- Holds a small motor up against a cap under a propeller duct.
- Datum: the duct's rim plane and axis; z up; x points along the arm that takes the leads away.
- Motor: 7 diameter, 16.5 long with some tolerance, from z = −5.5 down to −22. It must not turn (2.4 mN·m stalled) or rattle.
- Two leads of 0.6 mm leave the motor's lower face and must come out toward x.
- Cap: skirt ends at z = −7. Three legs, 36° wide between radii 3.6 and 4.7, hang at 0°, 120° and 240° to z = −8.9; on two of the four caps the first reaches −10.7. Struts run into the legs from outside, no deeper than these; the widest, the arm on the other two caps, is 3.7 wide.
- Three spring loops hang from the cap at 60°, 180° and 300°: inside radius 4.65, 4.69 at the lower bar, openings 2 wide, lower bar's top at z = −10.2.
- The craft lands on these cups; splashes.
- 400,000 a year, four per toy.

The cup is an ABS injection moulding, 9.2 mm across, that clips on without a screw. Its three barbs reach radius 5.1, so each overlaps its loop's bar by 0.41 mm. The tool parts at the barbs' catch faces and needs no slide for them.

The bore is 7.1 mm, with three crush ribs that close to 6.8 and grip the 7 mm can. Three pips on the floor, 0.7 high and 1.1 across at the root, crush under the motor and hold it up against the cap. Pips 0.4 high would only just touch a 16.5 mm motor, and the barbs stand 0.1 above their bars, so cup and motor could drop 0.1 mm, and a short motor would have more play still. With the floor at z = −22.4 the pips overlap a 16.5 mm motor by 0.3; the drop takes 0.1 of that, so they press on any motor over 16.3 long. The motor is pushed in only until it meets the pips, and the cup only until its barbs catch, because a crushed pip hardly springs back. Notches 3.9 wide in the rim fit round the cap's legs and the struts that run into them. One is deeper, for the long leg, and where a cap has that leg the cup goes on only one way round.

The leads need a way out from under the motor. A slot 3 mm wide through the 1.2 mm floor lets them lie above the cup's foot, so they aren't crushed on landing. It opens into a side window 3.6 wide and 5 high that faces the arm.

The part in CadQuery (millimetres):

```python
"""Motor cup. The cup under a motor, in the duct's heights; its window for the leads looks along x."""

from math import radians, tan
import cadquery as cq

WALL = 1.0
DRAFT, LEAST_DRAFT = 0.8, 0.55
PLAY = 0.1  # least clearance between mouldings
CAP_TOP = -4.5
CAP_BOTTOM = -7
LOOP_BAR = -10.2
ROOT_Z = -8.8
BLADE_ROOT_Z = -10.6
LEG_NOTCH_W = 3.9
MOTOR_D, MOTOR_L, MOTOR_TOP = 7, 16.5, CAP_TOP - WALL  # with its end cap
PIP_H, PIP_D, PIP_CRUSH = 0.7, 1.1, 0.3  # three pips on the cup's floor overlap the motor so far and crush under it
CUP_FLOOR = MOTOR_TOP - MOTOR_L - PIP_H + PIP_CRUSH
MOTOR_GRIP, RIB_ARC, RIB_L = 0.2, 10, 11  # three crush ribs in the cup hold the motor
CUP_R, CUP_WINDOW_W, CUP_WINDOW_H = 4.6, 3.6, 5
CUP_TOP, CUP_BOTTOM = CAP_BOTTOM - 0.25, CUP_FLOOR - 1.2
CUP_SLOT_W = 3
BARB_W, BARB_R, BARB_Z = 1.7, 5.1, LOOP_BAR + PLAY


def lean(height, angle=DRAFT):
    return height * tan(radians(angle))


def block(xs, ys, zs, taper):
    """A box between limits, drafted from the first of zs toward the second."""
    return (
        cq.Workplane("XY", origin=(sum(xs) / 2, sum(ys) / 2, zs[0]))
        .rect(abs(xs[1] - xs[0]), abs(ys[1] - ys[0]))
        .extrude(zs[1] - zs[0], taper=taper)
    )


def turned(profile, arc=(0, 360)):
    """An (r, z) outline revolved about z."""
    solid = cq.Workplane("XZ").polyline(profile).close().revolve(arc[1] - arc[0], (0, 0), (0, 1))
    return turn(solid, arc[0])


def post(d, zs, taper=DRAFT):
    """A round post or hole, d across at the first of zs."""
    return turned([(0, zs[0]), (d / 2, zs[0]), (d / 2 - lean(abs(zs[1] - zs[0]), taper), zs[1]), (0, zs[1])])


def plate(side_view, width):
    """An (x, z) outline, width thick about y."""
    return cq.Workplane("XZ").polyline(side_view).close().extrude(width / 2, both=True)


def span(half):
    return (-half, half)


def turn(piece, angle):
    return piece.rotate((0, 0, 0), (0, 0, 1), angle)


def thirds(first):
    return [first + 120 * k for k in range(3)]


def cup_bore():
    bore = (MOTOR_D + PLAY) / 2
    return turned([
        (0, CUP_FLOOR),
        (bore, CUP_FLOOR),
        (bore + lean(CUP_TOP - CUP_FLOOR, LEAST_DRAFT), CAP_TOP - 0.2) if False else (bore + lean(CUP_TOP - CUP_FLOOR, LEAST_DRAFT), CUP_TOP - 0.2),
        (bore + 0.35, CUP_TOP + 0.1),
        (0, CUP_TOP + 0.1),
    ])


def cup_notches():
    """Room in the cup's rim for the cap's legs, which also clock it."""
    return [
        turn(block((2, CUP_R + 1), span(LEG_NOTCH_W / 2), (foot - 0.35, CUP_TOP + 0.1), -DRAFT), angle)
        for angle, foot in zip(thirds(0), (BLADE_ROOT_Z, ROOT_Z, ROOT_Z))
    ]


def cup_window():
    return block((2, 6), span(CUP_WINDOW_W / 2), (CUP_BOTTOM - 0.1, CUP_BOTTOM + CUP_WINDOW_H), 2)


cup = turned([
    (0, CUP_BOTTOM),
    (CUP_R - lean(BARB_Z - CUP_BOTTOM, LEAST_DRAFT), CUP_BOTTOM),
    (CUP_R, BARB_Z),
    (CUP_R, CUP_TOP),
    (0, CUP_TOP),
])
cup = cup.edges("<Z").fillet(0.8)
for tool in [cup_bore(), *cup_notches()]:
    cup = cup.cut(tool)

grip = (MOTOR_D - MOTOR_GRIP) / 2
rib = turned(
    [(grip, CUP_FLOOR), (grip + WALL / 2, CUP_FLOOR), (grip + WALL / 2, CUP_FLOOR + RIB_L + 1), (grip, CUP_FLOOR + RIB_L)],
    span(RIB_ARC / 2),
)
barb = plate(
    [(4.2, BARB_Z), (BARB_R, BARB_Z), (BARB_R, BARB_Z + 0.5), (CUP_R - 0.15, BARB_Z + 1.7), (4.2, BARB_Z + 1.7)],
    BARB_W,
)
pip = post(PIP_D, (CUP_FLOOR, CUP_FLOOR + PIP_H), 35).translate((grip - WALL, 0, 0))
for angle in thirds(60):
    for piece in (rib, barb, pip):
        cup = cup.union(turn(piece, angle))

cup = cup.cut(cup_window())
slot = (
    cq.Workplane("XY", origin=(CUP_R / 2, 0, CUP_FLOOR))
    .slot2D(CUP_R + CUP_SLOT_W, CUP_SLOT_W)
    .extrude(CUP_BOTTOM - CUP_FLOOR, taper=-DRAFT)
)
result = cup.cut(slot)
```
